This is the top half of a drone's closed body. It keeps drizzle off the electronics and helps carry the arms' lift across the body. 40 a year.

Datum: body centre on the seam plane, x right as seen from the front, y to the tail, z up.
- The lower half's rim lies at z 0, about 150 mm from the centre at the middle of the front and both sides. At the tail a door takes its place.
- On the four diagonals the body ends at flat fork plates 207 mm out, 68 mm wide at z 0 and 62 mm at z 26.5.
- Behind each plate a block is bonded into the body, from 178 to 207 mm out. Its faces lie 1.58 mm inside the body's outer face.
- The top is an arch of radius 480 mm from nose to tail, with its crest at z 52. An oval canopy gasket, 181 x 227 mm outside and 5 mm wide, seals on it.
- Hands and boards pass through an oval hatch of 152 x 200 mm.
- Collars from a ring below come through: 6 mm at (±84, 0) and 13 mm at (56, 104).
- Each corner brings 45 N of lift and 18 N m.
- -10 to 40 °C.

A thin, closed, doubly curved skin at 40 a year points to formed sheet: one hollow tool, and a router for the edges and openings. I use polycarbonate because it takes knocks without shattering. The hollow tool shapes the outer face, which is the one the gasket seals on.

The wall is 1.4 mm. The sheet stretches most at the four tips, so I allow 1.3 mm over their last 3 mm; the glue line to the blocks behind them is then 0.28 mm there, and 0.18 mm elsewhere. The curvature gives the stiffness, and the shell has no solid ribs, which sheet couldn't form anyway.

All sides draw in toward the top, so the shell leaves the tool in one straight pull. The rim is trimmed 0.18 mm above the seam plane, which leaves a glue line to the lower half. The collar holes are 7 and 14 mm, 1 mm over their collars, so the ring can be placed by the hatch edge and not by the holes.

The part in CadQuery (millimetres):

```python
"""Upper shell. The seam plane, z 0 in the brief, lies at z 388 here; x and y are the brief's."""

import math
import cadquery as cq

BELLY, SEAM = 306, 388
WALL, BOND = 1.4, 0.18  # the shells, and the glue line behind them
TIP_T = 1.3
TIP_L = 3
HULL = [  # reach and height at the middle of a side; reach, height and half width of the ridge to a corner
    (92, BELLY, 125, BELLY, 10), (103, 308, 141, 308, 13), (120, 331, 171, 327, 21), (132, 353, 200, 353.5, 27),
    (140, 370, 219, 358, 26), (146, 382, 224, 375, 27), (149.5, SEAM, 226, SEAM, 27.5), (146, 394, 224, 400, 27),
    (138, 408, 219, 412, 26), (131, 419, 196, 415, 23), (123, 425, 160, 425, 23)]
ARCH_TOP, ARCH_R = 440, 480  # the top of the body is arched from nose to tail
ARCH_OVALS = [(98, 114), (80, 98), (62, 80)]
HATCH = (76, 100)
CANOPY_SCREW_X = 84
COLLAR_D = 6
STUB_X = 207
ANTENNA_COLLAR = 13
ANTENNA_AT = (56, 104)


def eased(points, closed=False):
    """The line through points with every corner cut off."""
    pairs = zip(points, points[1:] + points[:1]) if closed else zip(points, points[1:])
    cut = [a + (b - a) * f for a, b in pairs for f in (0.25, 0.75)]
    return cut if closed else [points[0], *cut[1:-1], points[-1]]


def evened(rings, count):
    """So many rings at even steps, on smooth lines that keep inside the given ones."""
    fine = list(zip(*(eased(eased(eased(eased(list(line))))) for line in zip(*rings))))
    run = [0]
    for a, b in zip(fine, fine[1:]):
        run.append(run[-1] + sum((q - p).Length for p, q in zip(a[::8], b[::8])))
    even = []
    for k in range(count - 1):
        s = run[-1] * k / (count - 1)
        i = max(j for j, r in enumerate(run) if r <= s)
        f = (s - run[i]) / (run[i + 1] - run[i])
        even.append([p + (q - p) * f for p, q in zip(fine[i], fine[i + 1])])
    return even + [list(fine[-1])]


def panelled(ring, panels=8):
    """A closed smooth line through the points, in as many lengths as the surface has panels."""
    step, twice = len(ring) // panels, ring + ring
    starts = range(step // 2 - 1, len(ring), step)
    ways = lambda j: (twice[j - 2] - twice[j + 2] + (twice[j + 1] - twice[j - 1]) * 8) * (1 / 12)
    return cq.Wire.assembleEdges([
        cq.Edge.makeSpline(twice[j:j + step + 1], tangents=[ways(j) * 1.02, ways(j + step) * 0.98],
                           parameters=list(range(step + 1)), scale=False)
        for j in starts])


def skin(rings, inset=0.0):
    """A smooth solid over rings of points, the first and last of them flat and level; inset moves its surface inward."""
    around = zip(rings[:1] + rings, rings, rings[1:] + rings[-1:])
    rings = [[p - (ring[(j + 1) % len(ring)] - ring[j - 1]).cross(after[j] - before[j]).normalized() * inset for j, p in enumerate(ring)]
             for before, ring, after in around]
    for k in (0, -1):
        level = sum(p.z for p in rings[k]) / len(rings[k])
        rings[k] = [cq.Vector(p.x, p.y, level) for p in rings[k]]
    return cq.Workplane(obj=cq.Solid.makeLoft([panelled(ring) for ring in rings]))


def arch(y):
    return ARCH_TOP - y * y / (2 * ARCH_R)


def turned(p, angle):
    """The point p turned about the z axis."""
    c, s = math.cos(math.radians(angle)), math.sin(math.radians(angle))
    return cq.Vector(p.x * c - p.y * s, p.x * s + p.y * c, p.z)


def star(side, side_z, reach, ridge_z, half):
    """A ring of the body: four hollow sides between four blunt corners."""
    shoulder, nose = (turned(cq.Vector(reach, -half * f, ridge_z), 45) for f in (1, 0.4))
    eighth = [cq.Vector(side + (shoulder.x - side) * a, shoulder.y * b, side_z + (ridge_z - side_z) * c)
              for a, b, c in ((0, 0.17, 0), (0.17, 0.52, 0.22), (0.62, 0.85, 0.8))] + [shoulder, nose]
    quarter = eighth + [cq.Vector(p.y, p.x, p.z) for p in reversed(eighth)]
    return eased([turned(p, 90 * k) for k in range(4) for p in quarter], closed=True)


def oval(a, b, z=None):
    """An oval ring at height z, or lying on the arch; its points face those of the body's rings."""
    turns = [math.radians(90 * k + t) for k in range(4) for t in (7, 19, 29, 37, 42.5, 47.5, 53, 61, 71, 83)]
    return eased([cq.Vector(a * math.cos(t), b * math.sin(t), z or arch(b * math.sin(t))) for t in turns], closed=True)


def hull(inset=0.0):
    return skin(evened([star(*row) for row in HULL] + [oval(*half) for half in ARCH_OVALS] + [oval(52, 68, ARCH_TOP + 3), oval(44, 60, ARCH_TOP + 8)], 40), inset)


def between_corners(reach, z0, z1):
    return (
        cq.Workplane("XY", origin=(0, 0, z0))
        .box(2 * reach, 2 * reach, z1 - z0, centered=(True, True, False))
        .rotate((0, 0, 0), (0, 0, 1), 45)
    )


ANTENNA_HOLE = ANTENNA_COLLAR + 1
COLLAR_HOLE = COLLAR_D + 1

hatch = cq.Workplane("XY", origin=(0, 0, SEAM + 20)).ellipse(*HATCH).extrude(60)
screw_holes = (
    cq.Workplane("XY", origin=(0, 0, ARCH_TOP + 2))
    .pushPoints([(-CANOPY_SCREW_X, 0), (CANOPY_SCREW_X, 0)])
    .circle(COLLAR_HOLE / 2)
    .extrude(-10)
)
antenna_hole = (
    cq.Workplane("XY", origin=(0, 0, ARCH_TOP))
    .center(*ANTENNA_AT)
    .circle(ANTENNA_HOLE / 2)
    .extrude(-25)
)

result = (
    hull()
    .intersect(between_corners(STUB_X, SEAM + BOND, ARCH_TOP + 20))
    .cut(hull(WALL))
    .cut(hull(TIP_T).cut(between_corners(STUB_X - TIP_L, BELLY - 5, ARCH_TOP + 20)))
    .cut(hatch)
    .cut(screw_holes)
    .cut(antenna_hole)
)
```
